- Holds a robot claw level: a rod pulls on this lever, and the lever is fixed to the claw.
- Datum: the wrist axis, x pointing away from the claw's tip, z up, y from the middle plane to the far side.
- Rod: pivots at x = -9.1, z = 17.8 on a 4 mm long sleeve that ends at y = 9.9. An M3 x 12 screw holds it.
- Wrist: a 4 mm sleeve passes through on the axis, and its screw's head bears at y = 9.9.
- Claw: its heel has a flat face at y = 3.3, with an M3 thread at x = -1, z = -11. The claw's underside is at z = -15.3. Its plate, 5 mm thick, ends at x = -5.5, right in front of the lever.
- The forearm, 6 mm thick and 10 to 11 mm wide near the wrist, swings in the middle plane, to within 37° of the line from the wrist to the rod's pivot.
- The rod pulls with up to 2 N, a moment of 0.02 N·m.
- One per arm, 50 a year, indoors.

Two neighbours settle the thickness. The claw's heel ends at y = 3.3 and the rod's sleeve begins at 9.9, so the lever fills the 6.6 mm between them and needs no spacers. It is a flat PLA print with its boss up.

It is fixed at two points so that it can't turn on the claw: the wrist's sleeve, in an eye reamed to 4.03 mm, and an M3 screw through a 3.3 mm hole into the heel. The foot is 10.8 mm wide and ends flush with the claw's underside, with one lower corner cut off. At a full 11 mm its front face would meet the edge of the claw's plate at x = -5.5 with no gap, and two prints need 0.2 mm there. The foot's face is therefore set back to x = -5.3.

The rod's screw has 8 mm left after its sleeve, more than the plate's thickness. The upper end therefore grows into a 12 mm boss, 8.2 mm thick, with a 2.5 mm hole in which the screw forms its thread. The boss reaches into the forearm's plane, so it limits how far the forearm can swing. At 37° the boss's centre is 20 x sin 37° = 12.0 mm from the forearm's centre line; less 6 mm for the boss and 5.3 mm for half the forearm, 0.7 mm stays free. Its edge is rounded by 1 mm.

CAD program (CadQuery, mm):

```python
"""Wrist lever, as it is printed: x is the brief's x and y is the brief's z.

z = 0 is the far face, at the brief's y = 9.9, and z rises toward the middle plane.
"""

import math
import cadquery as cq

PLAY = 0.3  # between printed pieces that run on each other
PUSH = 0.2  # between printed pieces that are pushed together
M3_RUN = 3.3
PILOT_M3 = 2.5  # for thread-forming screws M3
REAM = 0.03  # a reamer so much over the sleeve gives a running fit, so much under a press fit
SLEEVE_D = 4
EYE_D = SLEEVE_D + REAM
LEVER = 20
LEVER_ANGLE = 112
CLAW_TILT = 5
ARM_HALF = 6.6
FOREARM_T = 6
TRIANGLE_T = 3
LEVER_R, LEVER_BOSS_R, LEVER_BOSS_T = 5.5, 6, 8.2
FORK_Y = FOREARM_T / 2 + PLAY
TRIANGLE_Y = ARM_HALF + PLAY + TRIANGLE_T  # far face of the lever, from the middle plane
CLAW_TOP = -10.3
CLAW_T = 5
EAR_CHAMFER = 3.5
HEEL_SCREW = (-1, -11)


def polar(r, angle, start=(0, 0)):
    return (start[0] + r * math.cos(math.radians(angle)), start[1] + r * math.sin(math.radians(angle)))


def tapered(a, ra, b, rb):
    """Two circles and the band between their tangents."""
    way = math.degrees(math.atan2(b[1] - a[1], b[0] - a[0]))
    side = math.degrees(math.acos((ra - rb) / math.dist(a, b)))
    return (
        cq.Workplane("XY")
        .moveTo(*polar(ra, way + side, a))
        .threePointArc(polar(-ra, way, a), polar(ra, way - side, a))
        .lineTo(*polar(rb, way - side, b))
        .threePointArc(polar(rb, way, b), polar(rb, way + side, b))
        .close()
    )


eye, bottom = polar(LEVER, LEVER_ANGLE + CLAW_TILT), CLAW_TOP - CLAW_T
thickness = TRIANGLE_Y - FORK_Y
bar = tapered((0, 0), LEVER_R, eye, LEVER_BOSS_R).extrude(thickness)
front = PUSH - LEVER_R  # clears the edge of the claw's plate
foot = (
    cq.Workplane("XY")
    .polyline([(front, 0), (front, bottom), (LEVER_R - EAR_CHAMFER, bottom), (LEVER_R, bottom + EAR_CHAMFER), (LEVER_R, 0)])
    .close()
    .extrude(thickness)
)
boss = cq.Workplane("XY").moveTo(*eye).circle(LEVER_BOSS_R).extrude(LEVER_BOSS_T)
lever = bar.union(foot).union(boss).faces(">Z").edges().fillet(1)

for center, diameter in [(eye, PILOT_M3), ((0, 0), EYE_D), (HEEL_SCREW, M3_RUN)]:
    lever = lever.cut(cq.Workplane("XY").moveTo(*center).circle(diameter / 2).extrude(LEVER_BOSS_T))

result = lever
```
